- Holds the base ends of the two swing cylinders inside a rock breaker's pedestal. One plate lies above the cylinder eyes and one below.
- Datum: the line through both cylinder pins. The pins are 45 mm, upright, 190 mm to each side of the middle.
- The pedestal's rear wall is 55 mm behind that line. Its side walls are 415 mm to each side.
- The eyes are 60 mm thick and need 1 mm free above and below. Each cylinder's 120 mm body starts 58 mm ahead of its pin and swings up to 15° toward the middle.
- Each pin is locked by a keeper with two M10 bolts, 50 mm apart, 32.5 mm behind the pin's centre.
- Worst push 206 kN on one cylinder, shared by the two plates; worst pull 141 kN. One cylinder pushes while the other pulls.
- Stone dust and shock. 80 a year.

The two cylinders load the wall in opposite directions, so I join both pins in one plate that runs the full 830 mm between the side walls. The force then goes along the rear wall into the sides instead of bending the wall locally.

It is 30 mm S355, flame-cut. Half of 206 kN on a 45 × 30 mm bore is 76 MPa. The metal round each pin has a 46 mm radius, which stays behind the cylinder's body at 58 mm. In front of the bore that leaves 23.5 mm, and half the 141 kN pull shears it at 50 MPa. Between the pins the front edge is hollowed to a 300 mm radius, where little load passes.

The rear edge is bevelled from both faces to a 4 mm root, for a weld right through. Bores and M10 threads are made after welding, in line with the other plate. The keepers sit on the upper plate only, so the lower plate's threads, though drawn, can be left out. Until they are bored the two plates are alike, so there is only one part to stock.

Each keeper reaches 46.7 mm behind its pin's centre, 4.7 mm over the weld, which starts at 42 mm. A raised bead there would keep it from lying flat and entering the pin's slot. So the weld on top of the upper plate is ground flush behind each pin, over a length of 80 mm and back to 48 mm from the pin's centre. The last 7 mm before the wall may keep a fillet. A keeper must draw back 6 mm to pass its pin, and would meet that fillet. So it is put into the slot while the pin is still 15 mm above its final place, and the two go down together. The program draws the bevels unfilled, so neither the weld nor the grinding shows.

The part in OpenSCAD (millimetres):

```openscad
// Anchor plate.

$fn = 96;

SWING_BASE = [940, 190];  // anchors inside the pedestal
SWING_PIN = 45;
KEEPER_BOLT = 10;
KEEPER_PITCH = 50;
KEEPER_OFFSET = 10;
PLATE_ROOT = 4;
BOX_REAR = 1020;
BOX_HALF = 435;
BOX_END = 25;
BOX_SIDE = 20;
EAR = 30;

ARC_STEP = 1;  // degrees
eps = 0.1;

root = BOX_REAR - BOX_END - SWING_BASE[0];
half = BOX_HALF - BOX_SIDE;

function side(heading) = [sin(heading), -cos(heading)];

function heading(a, b) =
    atan2(b[1] - a[1], b[0] - a[0])
    + asin((a[2] - b[2]) / norm([b[0] - a[0], b[1] - a[1]]));

function arc(wheel, before, after) =
    let (
        way = sign(wheel[2]),
        turn = way * (((way * (after - before)) % 360 + 360) % 360),
        steps = max(1, ceil(abs(turn) / ARC_STEP))
    )
    [for (i = [0:steps]) [wheel[0], wheel[1]] + wheel[2] * side(before + turn * i / steps)];

// An outline drawn anticlockwise round circles [x, y, radius]. A negative radius is a hollow; a zero radius is a corner.
module belt(wheels) {
    n = len(wheels);
    headings = [for (k = [0:n - 1]) heading(wheels[k], wheels[(k + 1) % n])];
    polygon([
        for (k = [0:n - 1])
            each wheels[k][2] == 0
                ? [[wheels[k][0], wheels[k][1]]]
                : arc(wheels[k], headings[(k + n - 1) % n], headings[k])
    ]);
}

module hole(diameter) {
    translate([0, 0, -eps])
        cylinder(d = diameter, h = EAR + 2 * eps);
}

// The bore for a pin, and the two tapped holes for its keeper.
module pivot(diameter) {
    hole(diameter);
    for (s = [-1, 1])
        translate([diameter / 2 + KEEPER_OFFSET, s * KEEPER_PITCH / 2, 0])
            hole(KEEPER_BOLT);
}

// Takes both swing cylinders, and leads their force along the rear wall into the sides.
module anchor_blank() {
    y = SWING_BASE[1];
    difference() {
        linear_extrude(EAR)
            belt([
                [root, -half, 0],
                [root, half, 0],
                [-25, half, 0],
                [0, y, 46],
                [-330, 0, -300],
                [0, -y, 46],
                [-25, -half, 0]
            ]);
        for (s = [-1, 1])
            translate([0, s * y, 0])
                pivot(SWING_PIN);
    }
}

depth = (EAR - PLATE_ROOT) / 2;  // the weld isn't drawn; on the upper plate it is ground flush under the keepers

difference() {
    anchor_blank();
    for (end = [[0, -1], [EAR, 1]]) {
        face = end[0];
        out = end[1];
        translate([root, 0, 0])
            rotate([90, 0, 0])
                linear_extrude(2 * half + 2, center = true)
                    polygon([
                        [-depth - 1, face + out],
                        [1, face + out],
                        [1, face - out * (depth + 1)]
                    ]);
    }
}
```
